Two leads leave a small motor sideways through this bushing, which must pass any pull on them to the motor's frame.

- It is fixed in an aluminium lug 0.9 mm thick with a 4 mm hole. The lug's outer face is the datum, 7.9 mm from the motor's axis.
- Inside the lug there is 0.32 mm of free depth, with the brush carrier behind it turned to the near end of its setting.
- The motor's body has a radius of 10 mm, and the bushing may stand at most 4 mm above it.
- A cover with a slot 4.6 mm wide slides past the bushing.
- The leads are 1 mm across and 1.25 mm apart. A soft plastic sleeve, moulded on both, is inserted from the inside and needs a stop against outward pull.
- The pull is 10 N, outward.
- The bushing is permanent and visible.
- Yearly quantity: 5,000.

An outward pull has to end on metal, so the bore is stepped. It is 3.3 mm from the inside and narrows to 2.9 mm at 2 mm above the lug, where the sleeve's head stops.

The bushing passes the pull to the lug through its tail. The tail is 4 mm across, goes through the hole and is flared to 4.5 mm behind it. The flare is 0.25 mm thick, which leaves 0.07 mm to the brush carrier at its nearest, so it must not be set thicker. Sheared round 4 mm, it sees 10 / 3.14 = 3.2 MPa. Flaring needs no thread or nut in a lug this thin.

C260 brass is ductile enough to flare. The part is turned with a straight tail, nickel plated and then set in the lug.

The outside is 4.5 mm, which forms the shoulder on the lug and clears the cover's slot by 0.05 mm a side. The length above the lug is 5.1 mm, so it stands 3 mm above the body. The outer rim is rounded to 0.6 mm.

The part in CadQuery (millimetres):

```python
"""Lead bushing."""

import cadquery as cq

BODY_D = 20  # clamping diameter
BUSHING_D = 4.5
BUSHING_PROUD = 3
BUSHING_LIP = 0.6
LUG_X = 7
LUG_T = 0.9
BUSHING_SHANK, BUSHING_BORE, BUSHING_MOUTH, BUSHING_STEP, FLARE_T = 4, 3.3, 2.9, 2, 0.25
BUSHING_L = BODY_D / 2 + BUSHING_PROUD - LUG_X - LUG_T
BUSHING_TAIL = LUG_T + FLARE_T


def half_section(*corners):
    """The sketch of a turned piece, from corners (diameter, z)."""
    return cq.Workplane("XZ").polyline([(d / 2, z) for d, z in corners]).close()


tail = [(BUSHING_BORE, -BUSHING_TAIL), (BUSHING_D, -BUSHING_TAIL), (BUSHING_D, -LUG_T), (BUSHING_SHANK, -LUG_T)]

result = (
    half_section(
        (BUSHING_SHANK, 0), (BUSHING_D, 0), (BUSHING_D, BUSHING_L), (BUSHING_MOUTH, BUSHING_L), (BUSHING_MOUTH, BUSHING_STEP),
        (BUSHING_BORE, BUSHING_STEP), *tail)
    .revolve(360, (0, 0, 0), (0, 1, 0))
    .faces(">Z")
    .edges(cq.selectors.RadiusNthSelector(-1))
    .fillet(BUSHING_LIP)
)
```
